Outer shell of an incubator's insulated door: the face that users see, touch and wipe with 70% ethanol. It closes over a steel frame, which carries the door's load. 2,000 a year.

Positions are from the middle of the lower front edge: across, up, and back from the front face.
- The face is 770 x 855 mm, to match the cabinet. The frame, 768 x 853 mm, fits inside, and its rear face is 44 mm back.
- Hinge screws, M5, go into the frame at the left edge, seen from the front, 33 mm back and 59, 99, 762 and 802 mm up. Nylon blanking screws, M5, fill the same places at the right edge.
- Grips on both side edges: 4.2 mm screws, 7 mm back and 94.5, 427.5 and 760.5 mm up.
- Display housing: 4.2 mm screws at ±92 mm, 550 and 750 mm up.
- Touchscreen: M3 screws at ±70 mm, 604 and 680 mm up, with a cable 642 mm up in the middle.
- Key lock: in the lower edge, 20 mm back, with a 16 mm thread that is 14 mm across its flats. It must not turn.
- Earth stud, M4 x 10 with a 13 mm flange: welded to the inside of the lower edge, at -200 mm and 16 mm back. The door holds a 120 V heater, so the skin must be earthed.
- Foam board, 718 x 760 mm, lies in the door behind the face, from 5 mm back.

The frame carries the load, so the skin only has to be flat, closed and easy to wipe. I cut it from 1 mm DC01 steel by laser and fold it into a tray, which needs no tool of its own. Powder coating protects it from ethanol and rust. The earth stud, which the program leaves out, is welded on before coating; its thread and flange are masked, so that the earth wire's terminal meets bare metal.

All four edges fold back 44 mm, to the rear face of the frame. They cover the frame's edges, and they stiffen the rim of the face. The middle of 770 x 855 mm still flexes under a hand, until it meets the foam 4 mm behind the sheet.

Folding alone doesn't close the corners. Flanges that stop 2 mm short of each corner, where the bends begin, would leave a slit 1.4 mm wide and 44 mm long, where ethanol can run in. So each flange runs on by 1 mm at both ends, and neighbours meet edge to edge. The corners are welded through and ground smooth before coating, to the 2 mm radius of the bends.

The skin is 768 x 853 mm inside, the same as the frame, and four coats of powder across the width take up about 0.3 mm, so a frame of that size won't go in. The skin has to match the cabinet, so I ask the frame's designer to make the frame 767 x 852 mm. That leaves about 0.7 mm each way after coating, and the screws draw the skin's side edges onto the frame.

The hinge holes are 5.5 mm. Their screws pass through into the frame, so the skin is only clamped between hinge and frame and doesn't carry the door. Both side edges have them, to match the frame's threads. The tapping screws of grips and housing have 4.5 mm clearance holes, and the touchscreen's M3 screws 3.4 mm.

A 30 mm hole behind the screen passes its cable. The lock's hole has two flats, 14.2 mm apart, so the barrel can't turn with the key.

The part in CadQuery (millimetres):

```python
"""Door skin. x runs across, y back and z up; the middle of the lower front edge lies at (0, -60, 50)."""

import cadquery as cq

HALF = 385
HEIGHT = 905
SHEET = 1
CLEAR = 4.5
DOOR_BACK, DOOR_FRONT, DOOR_Z = -16, -60, 50
DOOR_MID = (DOOR_Z + HEIGHT) / 2
PIVOT_Y = -5
HINGE_Z, HINGE_REACH, HINGE_SCREWS = (129, 832), 22, 20
GRIP_SCREW_Y, GRIP_SCREW_Z = 7, (-333, 0, 333)
BEZEL_Z = 700
SCREEN_Z = 692
KEY_Y = -40
KEY_FLATS = (16, 14)
SIDES = (-1, 1)

HINGE_ROWS = [z + s * HINGE_SCREWS for z in HINGE_Z for s in SIDES]
EDGE_SCREWS = [(PIVOT_Y - HINGE_REACH, z) for z in HINGE_ROWS]
GRIP_SCREWS = [(DOOR_FRONT + GRIP_SCREW_Y, DOOR_MID + z) for z in GRIP_SCREW_Z]
BEZEL_SCREWS = [(s * 92, BEZEL_Z + t * 100) for s in SIDES for t in SIDES]
SCREEN_SCREWS = [(s * 70, SCREEN_Z + t * 38) for s in SIDES for t in SIDES]


def front_holes(spots, d, depth=6):
    return cq.Workplane("XZ", origin=(0, DOOR_FRONT, 0)).pushPoints(spots).circle(d / 2).extrude(-depth)


def side_holes(spots, d):
    """Holes through both side flanges."""
    return cq.Workplane("YZ").pushPoints(spots).circle(d / 2).extrude(HALF + SHEET, both=True)


def double_d(d, flats):
    """A hole with two flats, for a fitting that must not turn."""
    return (
        cq.Workplane("XY")
        .circle(d / 2 + 0.1)
        .extrude(3, both=True)
        .intersect(cq.Workplane("XY").box(flats + 0.2, 2 * d, 6))
    )


def rounded_block(y, x, z0, z1, back, r):
    """A block from y to back, rounded at its corners and round its front."""
    return (
        cq.Workplane("XY", origin=(0, y, z0))
        .box(2 * x, back - y, z1 - z0, centered=(True, False, False))
        .edges("|Y or <Y")
        .fillet(r)
    )


def pan_flanges(y, x, z0, z1, back, t):
    """An upright pan with its outer face at y; its flanges reach to y = back, and its corners are welded and ground."""
    inside = rounded_block(y + t, x - t, z0 + t, z1 - t, back + t, t)
    return rounded_block(y, x, z0, z1, back, 2 * t).cut(inside)


result = (
    pan_flanges(DOOR_FRONT, HALF, DOOR_Z, HEIGHT, DOOR_BACK, SHEET)
    .cut(side_holes(GRIP_SCREWS, CLEAR))
    .cut(front_holes(BEZEL_SCREWS, CLEAR))
    .cut(side_holes(EDGE_SCREWS, 5.5))
    .cut(front_holes(SCREEN_SCREWS, 3.4))
    .cut(front_holes([(0, SCREEN_Z)], 30))
    .cut(double_d(*KEY_FLATS).translate((0, KEY_Y, DOOR_Z)))
)
```
